This half of a pneumatic welding clamp's head closes on any opposite half, amid spatter; 2,400 a year, each machined alone. In mm from cylinder face (x), joint (y) and underside (z), it holds a 31.75 × 12.7 drawn-cup needle bearing and a 4 wide seal ring at x −125, z 76.5; a 30 roller at y 7.2 to 18.3, z 39.5, travelling x −158.3 to −73.3; an 8 thick crank of 47 reach, beside a 36 × 2 thrust washer, with its links and their pin within y 7.5; a 10 stop pin with 12 collar, 0.2 eccentric, at x −162, z 98.4; a 24 rod end, reached by a drift through the nose, where a rubber plug keeps spatter out; the cylinder's 27.9 pilot and M8 rods on a 57 square; and M10 screws 18 either side of a 10 dowel at x −47.5, upright at y 35, sideways at z 7.5 and 71.5. Worst loads are 15.6 kN down from the roller and 29 kN on the bearing.

The roller needs a hard, stiff track, and the outside is all bosses and flanges, so I forge the half in C45 and machine only what mates. The dies part 11 mm from the joint, with draft both ways.

The track is 30.1 mm high and 18.5 mm deep. All its play lies above the roller, so the loaded lower flank keeps the roller on the rod's axis; that flank is induction-hardened and ground. The bearing bore is ground afterwards to 31.73 mm, because a drawn cup takes its size from it. Round the bore a pad stands 1.5 mm proud of the link room, to locate the crank sideways.

To close on any partner, the front dowel has a round hole and the rear one a 6 × 7 mm slot pointing at it. Four M6 screws hold the halves. Pockets 16.5 mm deep take the heads of the sideways M10 screws, all but 0.5 mm that stands out of the flange face, so no plate may lie flush there. A half-window in the nose admits the drift.

CAD program (build123d, mm):

```python
"""Near housing. x and z run as in the brief; the half lies on the -y side of the joint, so the brief's y values are negative here."""

import functools
import math
from build123d import *

ROD_Z = 39.5                          # height of the cylinder's axis
SHAFT_X, SHAFT_OFFSET = -125, 37
SHAFT_Z = ROD_Z + SHAFT_OFFSET
M8 = (8, 1.25, 6.8)
INCH = 25.4
LEAD_IN = 0.4                         # chamfer at the mouths of holes
DRILL_POINT = 140
HEAD_DRAFT, DRAFT, STOCK = 4, 3.5, 1  # stock lies on the faces that are machined
RIDGE, JOINT_DRAFT, JOINT_STOCK = 11, 7, 1.5    # the dies part this far over the joint, so the seam lies in a shallow valley
FLASH_STEP = 0.15                     # the line that trimming leaves along that ridge
LOBE, BAND, BOSS = 15, 21, 23         # heights over the joint: lobe, track band, bearing boss
BOSS_D = 43
NOSE_X, TOP_Z, BELLY_Z = -187, 113.5, 1.5
FLANGE_Y, FLANGE_Z, FLANGE_T, FLANGE_X = 43.5, 2 * ROD_Z, 17, -78.5
WALL_Y, WALL_T = 40, 4                # the wall that joins the flanges at the cylinder face
SHOULDER_X, SHOULDER_Z, SHOULDER_R = -77.5, 86, 11      # the round shoulder over the upper rear screw
HEAD_OUTLINE = [(NOSE_X, TOP_Z, 33), (NOSE_X, 31, 12), (-164, BELLY_Z, 14), (0, BELLY_Z, 4), (0, 70, 4), (SHOULDER_X, 70, 3),
                (SHOULDER_X, SHOULDER_Z, SHOULDER_R), (-91, SHOULDER_Z, 3), (-101.5, TOP_Z, 23)]
BAND_Z, BAND_REAR_Z, BAND_R, BAND_END_R = 64, 88, 25.5, 17
STEP_SLOPE, STEP_R, EDGE_R, SMALL_R = 25, 4.5, 3, 1.5
RELIEF_X, RELIEF_Z = (-140.5, -100), 17.5       # notch between the lower screw bosses
PAD_OUTLINE, PAD_H = [(-177, 49.5, 5), (-177, 25, 6), (-160.5, 25, 3), (-160.5, 49.5, 3)], 0.5
CORNER_R, FLOOR_R = 5.5, 0.5
HUB_DEPTH, LINK_DEPTH, TRACK_DEPTH, CHANNEL_DEPTH = 6.1, 7.6, 18.5, 12.5
ROOM_X, ROOM_Z, ROOM_ROOF = (-174, -57.5), (23.5, 96), 55.6
HUB_R = 18.5                          # the pad round the bearing, which the links clear
HUB_ROOM = [(-152, ROOM_Z[1], CORNER_R), (-152, 42, CORNER_R), (-82.5, 42, CORNER_R), (-113.7, ROOM_Z[1], 19.5)]
LINK_ROOM = [(ROOM_X[0], ROOM_Z[1], CORNER_R), (ROOM_X[0], ROOM_Z[0], CORNER_R), (ROOM_X[1], ROOM_Z[0], CORNER_R),
             (ROOM_X[1], ROOM_ROOF, CORNER_R), (-92, ROOM_ROOF, 8), (SHAFT_X + HUB_R, SHAFT_Z - 8, CORNER_R),
             (SHAFT_X + 8, SHAFT_Z - HUB_R, HUB_R), (SHAFT_X - HUB_R, SHAFT_Z - HUB_R, HUB_R), (SHAFT_X - HUB_R, ROOM_Z[1], CORNER_R)]
TRACK_PLAY = 0.1                      # all of it above the rollers: on the loaded lower flank they stand on the rod's axis
CHANNEL_W, CHANNEL_X = 25, -14        # room for the rod end
PASSAGE_W, PASSAGE_DEPTH = 18, 9      # room for the rod
POCKET_X, POCKET_Y, POCKET_DEPTH, POCKET_R = (-75.5, -20.5), 22.5, 16.5, 6.5    # takes the heads of ISO 4762 M10 screws in the side holes
WINDOW_W, WINDOW_H = 6, 9             # in the nose, for a drift that unlocks the toggle
BEARING_D = 1.25 * INCH
CUP_PRESS = 0.02
BEARING_SEAT = BEARING_D - CUP_PRESS
MOUNT_X, MOUNT_PITCH, MOUNT_Y, MOUNT_Z = -47.5, 18, 35, 32
MOUNT_SCREW_D, MOUNT_DOWEL_D = 10.5, 10.02      # M10 screws either side of a 10 F7 hole, which slips over an ISO 8734 dowel
MOUNT_SEAT_Y, MOUNT_SEAT_X, MOUNT_SEAT_R = 25, -14, (6.5, 1)        # the flanges' inner faces are milled flat for the screws' heads
SEAM_EDGE = 0.5                       # chamfer along the joint, on the top face behind the pocket
SCREWS = [(-148.5, 103.5, 8.5), (-152.5, 11, 11), (-87, 11, 11), (-87, 71, 11)]     # x, z, height of the seat over the joint
SCREW_HOLE = 6.6
SCREW_BORE = 11
DOWELS = [(-120, 12), (-10, 70)]
DOWEL_D = 6
DOWEL_DEPTH = 8.5
DOWEL_DRILL = (DOWEL_D - 0.2, DOWEL_DEPTH + 1)      # diameter, depth
DOWEL_SLOT_L = 7                      # the near half takes the rear dowel in a slot that points at the front one, so any two halves close
PILOT_D, PILOT_DEPTH = 28, 5          # centres the cylinder
CRANK_W = 32
ROLLER_D = 30
STOP_D, STOP_X = 10, -162
STOP_COLLAR_D = 12
STOP_ROOM_D = 13
STOP_BITE = 0.1                       # at dead centre, the eccentric at mid-range: it takes up the play and springs the linkage
STOP_Z = SHAFT_Z + CRANK_W / 2 + STOP_COLLAR_D / 2 - STOP_BITE
TIE_SQUARE = 57
TIE_TAP = 15
TIE_DRILL = 19


def tan(degrees):
    return math.tan(math.radians(degrees))


def outline(corners, plane=Plane.XY):
    """A polygon from corners (x, y) or (x, y, radius)."""
    with BuildSketch(plane) as sketch:
        Polygon(*[corner[:2] for corner in corners], align=None)
        for x, y, *radius in corners:
            if radius and radius[0]:
                fillet(sketch.vertices().sort_by_distance((x, y, 0))[0], radius[0])
    return sketch.sketch


def oblong(x0, x1, y0, y1, radius=0):
    return [(x0, y1, radius), (x0, y0, radius), (x1, y0, radius), (x1, y1, radius)]


def section(*points):
    """Half section (radius, z) of a round piece."""
    return outline(points, Plane.XZ)


def hole_tool(*steps, point=True, lead=LEAD_IN):
    """A stepped hole down from z = 0, steps (diameter, depth), with a lead-in and the drill's point."""
    points, top = [(0, 0), (steps[0][0] / 2 + lead, 0)], lead
    for diameter, depth in steps:
        points += [(diameter / 2, -top), (diameter / 2, -depth)]
        top = depth
    with BuildPart() as tool:
        revolve(section(*points, (0, -top - point * steps[-1][0] / 2 / tan(DRILL_POINT / 2))), Axis.Z)
    return tool.part


def at_height(shape, height):
    """Edges of a housing that lie flat at this height over the joint."""
    return [e for e in shape.edges() if e.bounding_box().size.Y < 1e-3 and abs(e.center().Y + height) < 1e-3]


TRACK_Z = (ROD_Z - ROLLER_D / 2, ROD_Z + ROLLER_D / 2 + TRACK_PLAY)
TRACK = oblong(*ROOM_X, *TRACK_Z, CORNER_R)
CHANNEL = oblong(ROOM_X[1] - 15, CHANNEL_X, ROD_Z - CHANNEL_W / 2, ROD_Z + CHANNEL_W / 2, CORNER_R)
PASSAGE = oblong(CHANNEL_X - 15, 15, ROD_Z - PASSAGE_W / 2, ROD_Z + PASSAGE_W / 2)
WINDOW = oblong(NOSE_X - 6, ROOM_X[0] + 6, ROD_Z - WINDOW_H / 2, ROD_Z + WINDOW_H / 2)
TOP_POCKET = oblong(*POCKET_X, FLANGE_Z - POCKET_DEPTH, FLANGE_Z + 15, POCKET_R)
BOTTOM_POCKET = oblong(*POCKET_X, -15, POCKET_DEPTH, POCKET_R)          # like the top one
MOUNT_HOLES = [(MOUNT_X - MOUNT_PITCH, MOUNT_SCREW_D), (MOUNT_X, MOUNT_DOWEL_D), (MOUNT_X + MOUNT_PITCH, MOUNT_SCREW_D)]
TOP_FACED_X, FLANGE_FACED_X = FLANGE_X - 2.5, FLANGE_X - 7              # the flanges' top, and their bottom and sides, are faced from here back
MOUNT_SEATS = oblong(FLANGE_FACED_X - 8, MOUNT_SEAT_X, FLANGE_T, FLANGE_Z - FLANGE_T, MOUNT_SEAT_R[0])
TIE_HEIGHTS = (ROD_Z - TIE_SQUARE / 2, ROD_Z + TIE_SQUARE / 2)
DOWEL_PLACES = [Pos(x, 0, z) * Rot(-90, 0, 0) for x, z in DOWELS]
DOWEL_SLANT = math.degrees(math.atan2(DOWELS[1][1] - DOWELS[0][1], DOWELS[1][0] - DOWELS[0][0]))


def forged_relief():
    """The lobe's face and the raised track band with its blends, reaching past the head's outline."""
    with BuildPart() as relief:
        extrude(outline(oblong(NOSE_X - 30, 40, -35, TOP_Z + 30), Plane.XZ), LOBE)
        with BuildSketch(Plane.XZ.offset(LOBE)) as band:
            add(outline([(NOSE_X - 4, BAND_Z, BAND_END_R), (NOSE_X - 4, -15, 10), (20, -15, 10), (20, BAND_REAR_Z, 10),
                         (SHAFT_X, BAND_REAR_Z), (SHAFT_X, BAND_Z)]))
            with Locations((SHAFT_X, SHAFT_Z)):
                Circle(BAND_R)
            fillet(band.vertices().sort_by_distance((SHAFT_X - BAND_R, BAND_Z, 0))[0], 7)
            fillet(band.vertices().sort_by_distance((SHAFT_X + BAND_R, BAND_REAR_Z, 0))[0], 5)
        extrude(amount=BAND - LOBE, taper=STEP_SLOPE)
        fillet(at_height(relief.part, BAND), STEP_R)
        lobe_face = relief.faces().filter_by(Plane.XZ).sort_by(Axis.Y)[1]
        fillet(lobe_face.inner_wires()[0].edges(), STEP_R)
    return relief.part


def forged_flanges():
    """Both mounting flanges and the wall between them, with their stock."""
    high = FLANGE_Y + STOCK
    lean = high * tan(DRAFT)
    thick = FLANGE_T + STOCK
    front, rear, low, inner = FLANGE_X - lean, STOCK + lean, -STOCK - lean, thick + lean
    with BuildPart() as flanges:
        extrude(outline([(front, low), (rear, low), (rear, FLANGE_Z - low), (front, FLANGE_Z - low), (front, FLANGE_Z - inner),
                         (-WALL_T - lean, FLANGE_Z - inner), (-WALL_T - lean, inner), (front, inner)], Plane.XZ), high, taper=DRAFT)
        fillet([e for e in flanges.edges() if e.bounding_box().size.Y > high - 1], EDGE_R)
        fillet(at_height(flanges.part, high), 2)
        saddle = [(-WALL_Y, thick + 1, 2.5), (-WALL_Y, FLANGE_Z - thick - 1, 2.5), (-high - 2, FLANGE_Z - thick + 2), (-high - 2, thick - 2)]
        extrude(outline(saddle, Plane.YZ), 12, both=True, mode=Mode.SUBTRACT)
    return flanges.part


@functools.cache
def housing_forging():
    """The near half as forged, with the stock on its joint face."""
    with BuildPart() as notch:
        extrude(outline(oblong(*RELIEF_X, -10, RELIEF_Z, EDGE_R), Plane.XZ.offset(LOBE)), 10, taper=-8)
        fillet(at_height(notch.part, LOBE), SMALL_R)
    with BuildPart() as forging:
        extrude(outline(HEAD_OUTLINE, Plane.XZ), BOSS + 2, taper=HEAD_DRAFT)
        add(forged_relief(), mode=Mode.INTERSECT)
        walls = [f for f in forging.faces() if abs(f.normal_at().Y + math.sin(math.radians(HEAD_DRAFT))) < 1e-3]
        fillet([e for f in walls for e in f.edges() if e.bounding_box().max.Y < 1 - LOBE], EDGE_R)
        add(forged_flanges())
        fillet([e for e in forging.edges(Select.NEW) if e.bounding_box().min.Y < -1], EDGE_R)
        add(notch.part, mode=Mode.SUBTRACT)
        fillet(forging.edges(Select.NEW), SMALL_R)
        with BuildSketch(Plane.XZ.offset(BOSS - 5)):
            with Locations((SHAFT_X, SHAFT_Z)):
                Circle(BOSS_D / 2 + 5 * tan(STEP_SLOPE))
        extrude(amount=5 + STOCK, taper=STEP_SLOPE)
        fillet(forging.edges(Select.NEW), SMALL_R)
        fillet(at_height(forging.part, BOSS + STOCK), EDGE_R)
        extrude(outline(PAD_OUTLINE, Plane.XZ.offset(BAND)), PAD_H, taper=60)
        # Between ridge and joint the walls lean the other way
        split(bisect_by=Plane.XZ.offset(RIDGE))
        rim = STOCK + (FLANGE_Y + STOCK - RIDGE) * tan(DRAFT) - FLASH_STEP
        head = offset(outline(HEAD_OUTLINE, Plane.XZ.offset(RIDGE)), -RIDGE * tan(HEAD_DRAFT) - FLASH_STEP, mode=Mode.PRIVATE)
        front, under_shoulder = FLANGE_X + STOCK - rim, SHOULDER_X - SHOULDER_R
        foot = outline([(under_shoulder, FLANGE_Z + rim), (front, ROD_Z), (front, -rim, EDGE_R), (rim, -rim, EDGE_R),
                        (rim, FLANGE_Z + rim, EDGE_R)], Plane.XZ.offset(RIDGE))
        for sketch in (head, foot):
            extrude(sketch, -RIDGE - JOINT_STOCK, taper=JOINT_DRAFT)
    return forging.part


def milled_room(corners, floor, top=0, radius=FLOOR_R):
    with BuildPart() as room:
        extrude(outline(corners, Plane.XZ.offset(top)), floor - top)
        fillet(at_height(room.part, floor), radius)
    return room.part


@functools.cache
def machined_half():
    """What both halves share, drawn as the near one."""
    with BuildPart() as half:
        add(housing_forging())
        # Joint, cylinder face, flange faces and bearing boss
        split(bisect_by=Plane.XZ)
        for x0, x1, z0, z1 in ((0, 20, -20, TOP_Z), (TOP_FACED_X, 20, FLANGE_Z, TOP_Z), (FLANGE_FACED_X, 20, -20, 0)):
            extrude(outline(oblong(x0, x1, z0, z1), Plane.XZ.offset(-1)), 60, mode=Mode.SUBTRACT)
        extrude(outline(oblong(FLANGE_FACED_X, 20, -20, TOP_Z), Plane.XZ.offset(FLANGE_Y)), 5, mode=Mode.SUBTRACT)
        extrude(outline(oblong(NOSE_X, SHAFT_X + BOSS_D * 0.7, 0, TOP_Z), Plane.XZ.offset(BOSS)), 5, mode=Mode.SUBTRACT)
        add(milled_room(MOUNT_SEATS, MOUNT_SEAT_Y, FLANGE_Y + 1, MOUNT_SEAT_R[1]), mode=Mode.SUBTRACT)
        seam = [(SEAM_EDGE, FLANGE_Z - 2 * SEAM_EDGE), (SEAM_EDGE, FLANGE_Z + SEAM_EDGE), (-2 * SEAM_EDGE, FLANGE_Z + SEAM_EDGE)]
        extrude(outline(seam, Plane.YZ.offset(1)), POCKET_X[1] - 2, dir=(1, 0, 0), mode=Mode.SUBTRACT)
        # Rooms for crank, links, rollers and rod, the two outer pockets and the release window
        for corners, depth in ((HUB_ROOM, HUB_DEPTH), (LINK_ROOM, LINK_DEPTH), (TRACK, TRACK_DEPTH), (CHANNEL, CHANNEL_DEPTH),
                               (PASSAGE, PASSAGE_DEPTH), (TOP_POCKET, POCKET_Y), (BOTTOM_POCKET, POCKET_Y)):
            add(milled_room(corners, depth), mode=Mode.SUBTRACT)
        extrude(outline(WINDOW, Plane.XZ), WINDOW_W / 2, mode=Mode.SUBTRACT)
        # Bearing bore, stop pin and front dowel
        with Locations(Plane.XZ.offset(BOSS) * Pos(SHAFT_X, SHAFT_Z)):
            add(hole_tool((BEARING_SEAT, BOSS), point=False), mode=Mode.SUBTRACT)
        with Locations(Pos(SHAFT_X, -HUB_DEPTH, SHAFT_Z) * Rot(-90, 0, 0)):
            add(hole_tool((BEARING_SEAT, 1), point=False), mode=Mode.SUBTRACT)
        with Locations(Pos(STOP_X, 0, STOP_Z) * Rot(-90, 0, 0)):
            add(hole_tool((STOP_ROOM_D, LINK_DEPTH), (STOP_D, LOBE + 1)), mode=Mode.SUBTRACT)
        with Locations(DOWEL_PLACES[0]):
            add(hole_tool((DOWEL_D, DOWEL_DEPTH), DOWEL_DRILL), mode=Mode.SUBTRACT)
        # Mounting holes: through each flange from above or below, and from the side into the pocket
        for x, diameter in MOUNT_HOLES:
            with Locations(Pos(x, -MOUNT_Y, FLANGE_Z), Pos(x, -MOUNT_Y, 0) * Rot(180, 0, 0)):
                add(hole_tool((diameter, FLANGE_T + 3)), mode=Mode.SUBTRACT)
            with Locations(*[Plane.XZ.offset(FLANGE_Y) * Pos(x, ROD_Z + side * MOUNT_Z) for side in (-1, 1)]):
                add(hole_tool((diameter, FLANGE_Y - POCKET_Y + 1)), mode=Mode.SUBTRACT)
        # Pilot and tie-rod threads in the cylinder face
        with Locations(Plane.YZ * Pos(0, ROD_Z)):
            add(hole_tool((PILOT_D, PILOT_DEPTH), point=False), mode=Mode.SUBTRACT)
        with Locations(*[Plane.YZ * Pos(-TIE_SQUARE / 2, z) for z in TIE_HEIGHTS]):
            add(hole_tool((M8[0], TIE_TAP), (M8[2], TIE_DRILL)), mode=Mode.SUBTRACT)
    return half.part


with BuildPart() as housing:
    add(machined_half())
    for x, z, seat in SCREWS:
        with Locations(Plane.XZ.offset(BOSS) * Pos(x, z)):
            CounterBoreHole(SCREW_HOLE / 2, SCREW_BORE / 2, BOSS - seat)
    # Slot for the rear dowel, with its lead-in
    with Locations(DOWEL_PLACES[1]):
        add(hole_tool(DOWEL_DRILL), mode=Mode.SUBTRACT)
    for wider, depth, taper in ((0, DOWEL_DEPTH, 0), (2 * LEAD_IN, LEAD_IN, 45)):
        with BuildSketch(Plane.XZ):
            with Locations(DOWELS[1]):
                SlotOverall(DOWEL_SLOT_L + wider, DOWEL_D + wider, rotation=DOWEL_SLANT)
        extrude(amount=depth, taper=taper, mode=Mode.SUBTRACT)

result = housing.part
```
